Under a cargo drone, each pair of legs hangs on one cross member inside the body; the rear one also carries the load release. Both should be the same part, so 40 a year.

Datum is the member's middle, x across. It lies between two rails whose inner faces are at x ±115, with the floor beneath and a bridge channel on top, 25 mm apart. The bridge rests on the rails, held at x ±127.5. Vertical M5 bolts join floor, member and bridge at x ±90; the release hangs on two more at x 8 and 40. The legs' gussets lie against both upright sides, with horizontal M5 bolts at mid-height, x ±78 and ±102.

In a hard landing each foot pushes up with 337 N at x ±310. The release pulls down with 150 N.

A hard landing bends the member most: 337 × (310 − 90) = 74,100 N mm between the bolts that hold it to the bridge. A 25 mm square tube, 1.2 mm thick, fills the height between floor and bridge. Its modulus at the release's bolt holes is 645 mm³, which gives 115 MPa. 6063-T6 bears that.

Bolts cross it in two directions. All holes are 8.1 mm through both walls, for bonded 8 mm sleeves that stop the bolts from crushing the tube. The upright sleeve at 90 passes between the level ones at 78 and 102 with 4 mm to spare each side.

The length is 229 mm, 0.5 mm short of each rail. Both members get the release's holes, so one drilling jig serves. Sawn, drilled, anodised.

The model, in FreeCAD:

```python
"""Leg beam."""

import FreeCAD as App
import Part
from FreeCAD import Vector

SIDES = (1, -1)
RAIL = 25  # square tube
WALL = 1.2
BODY_W = 280
INNER_L = BODY_W - 2 * RAIL - 1  # of what lies between the lower rails
SLEEVE_D = 8
GLUE_PLAY = 0.1  # a sleeve passes both walls of its tube and is bonded into them with epoxy
GUSSET_BEAM_X = (78, 102)
BRIDGE_BOLT_X = sum(GUSSET_BEAM_X) / 2
HOOK_X = 24
HANGER_BOLT_X = 16
DOWN = Vector(0, 0, -1)


def square_bar(side, length):
    return Part.makeBox(length, side, side, Vector(-length / 2, -side / 2, -side / 2))


def drill(shape, holes):
    """Drills (mouth, way, diameter, depth) in the shape."""
    return shape.cut([Part.makeCylinder(d / 2, depth, mouth, way) for mouth, way, d, depth in holes])


def sleeved(x, way=DOWN):
    """A sleeve's hole, through both walls."""
    return Vector(x, 0, 0) - way * (RAIL / 2), way, SLEEVE_D + GLUE_PLAY, RAIL + 5


BRIDGE_HOLES_X = [s * BRIDGE_BOLT_X for s in SIDES] + [HOOK_X + s * HANGER_BOLT_X for s in SIDES]


def leg_beam_holes():
    return [sleeved(x) for x in BRIDGE_HOLES_X] + [sleeved(s * x, Vector(0, -1, 0)) for s in SIDES for x in GUSSET_BEAM_X]


beam = square_bar(RAIL, INNER_L).cut(square_bar(RAIL - 2 * WALL, INNER_L))
beam = drill(beam, leg_beam_holes())

result = beam
Part.show(result)
```
